Design the link that carries a toggle clamp's thrust, up to 5.7 kN, from the handle to a cam. It also holds the screw that sets the force.

Positions are from the knee pin, with the link resting on the cam.
- Handle end: greased 6.85 mm sleeve, 12.8 ahead and 7.8 up. The handle sides are 13.6 mm apart, and a wave washer on each side needs a 0.7 mm gap.
- Knee: pin 4 × 12 mm, on which the 6 mm thick cam turns.
- Cam: flat top 4.5 up, from 7 to 14 back. Ahead of that it rises to 10.3.
- Screw: M4 × 0.5, 11 back, 10 mm long under its head, with a 2 mm locknut. Right in, its tip stands 1.5 mm out towards the cam.

Room: the slider's ears begin 14.4 back, and its nose lies 6.6 below the knee.

200,000 strokes in oil and coolant; 50,000 a year.

The handle end wants a long bearing and the knee has to straddle the cam, so the link is solid in front and forked behind.

- The solid hub is 12.2 mm wide, which leaves the washers their 0.7 mm each side. On the sleeve, 5,700/(6.85 × 12.2) is only 68 MPa. The bore is 7 mm.
- The fork is 6.3 mm wide for the 6 mm cam. Its cheeks, just under 3 mm each, bear on 2.1 mm of the 12 mm pin at either end, as its last 0.7 mm tapers, at 5,700/(2 × 2.1 × 4), about 340 MPa.
- The eyes have a radius of 5.3 mm, so they pass 1.3 mm above the slider's nose.
- A boss bridges the cheeks for the screw. It is 6.5 mm high: the screw's 10 mm less the locknut's 2 and the tip's 1.5. It ends 14.1 mm back, just short of the slider's ears.

Milling this fork, with bores in two directions, would be dear at 50,000 a year. It is metal injection moulded in 42CrMo4 with 0.25 degrees of draft, then tapped, hardened and tempered.

The part in CadQuery (millimetres):

```python
"""Link."""

import cadquery as cq
from math import atan2, cos, degrees, dist, radians, sin


def swung(point, angle, about=(0, 0)):
    x, z, a = point[0] - about[0], point[1] - about[1], radians(angle)
    return about[0] + x * cos(a) - z * sin(a), about[1] + x * sin(a) + z * cos(a)


LINK_PIVOT = (8.5, 44.5)
KNEE = (23, 40.8)
PIVOT_HOLE = 7
CAM_PIN_D = 4
FORK_GAP = 6.3
MIM_DRAFT = 0.25
KNEE_SWING = 17
ANVIL = 4.5
SCREW_X = 11
SCREW_D = 4
SCREW_PITCH = 0.5
SCREW_L = 10
SCREW_TURNS = 3
LOCKNUT_H = 2
BOSS_X, BOSS_TOP = (SCREW_X - 3.1, SCREW_X + 3.1), ANVIL - SCREW_TURNS * SCREW_PITCH + SCREW_L - LOCKNUT_H
LINK_HALF, LINK_R, HUB_X = 6.1, 5.3, -6.8  # 0.7 clear of each handle side
LINK_L, LINK_ANGLE = dist(LINK_PIVOT, KNEE), KNEE_SWING + degrees(atan2(LINK_PIVOT[1] - KNEE[1], KNEE[0] - LINK_PIVOT[0]))
BEAM = [(2, LINK_R, 4), (-LINK_L - LINK_R, LINK_R, LINK_R - 0.1), (-LINK_L - LINK_R, -LINK_R, LINK_R - 0.1), (3.7, -LINK_R, LINK_R)]
LINK = [*[(*swung(corner, -LINK_ANGLE), corner[2]) for corner in BEAM], (BOSS_X[1], ANVIL, 2), (BOSS_X[1], BOSS_TOP, 0.5), (BOSS_X[0], BOSS_TOP, 0.5)]


def outline(corners):
    points = [corner[:2] for corner in corners]
    sketch = cq.Sketch().polygon([*points, points[0]])
    for x, y, radius in corners:
        sketch = sketch.reset().vertices(cq.selectors.NearestToPointSelector((x, y, 0))).fillet(radius)
    return sketch.reset()


def fork_gap(root, way):
    """The cam's room between two cheeks, from the height root up (1) or down (-1)."""
    return cq.Workplane("XY").workplane(offset=root).rect(150, FORK_GAP).extrude(way * 40, taper=-MIM_DRAFT)


def link_gap():
    """Between the cheeks, behind the solid hub and under the boss."""
    return (
        cq.Workplane("XZ")
        .polyline([(HUB_X - 0.3, -25), (25, -25), (25, ANVIL), (BOSS_X[0], ANVIL), (BOSS_X[0], BOSS_TOP), (HUB_X, BOSS_TOP)])
        .close()
        .extrude(LINK_HALF, both=True)
        .intersect(fork_gap(BOSS_TOP, -1))
    )


tapped = SCREW_D

cam_pin_hole = cq.Workplane("XZ").circle(CAM_PIN_D / 2).extrude(2 * LINK_HALF, both=True)
pivot_hole = (
    cq.Workplane("XZ")
    .moveTo(*swung((-LINK_L, 0), -LINK_ANGLE))
    .circle(PIVOT_HOLE / 2)
    .extrude(2 * LINK_HALF, both=True)
)
screw_hole = cq.Workplane("XY", origin=(SCREW_X, 0, BOSS_TOP)).circle(tapped / 2).extrude(40, both=True)

result = (
    cq.Workplane("XZ")
    .placeSketch(outline(LINK))
    .extrude(LINK_HALF, both=True, taper=MIM_DRAFT)
    .cut(link_gap())
    .cut(cam_pin_hole)
    .cut(pivot_hole)
    .cut(screw_hole)
)
```
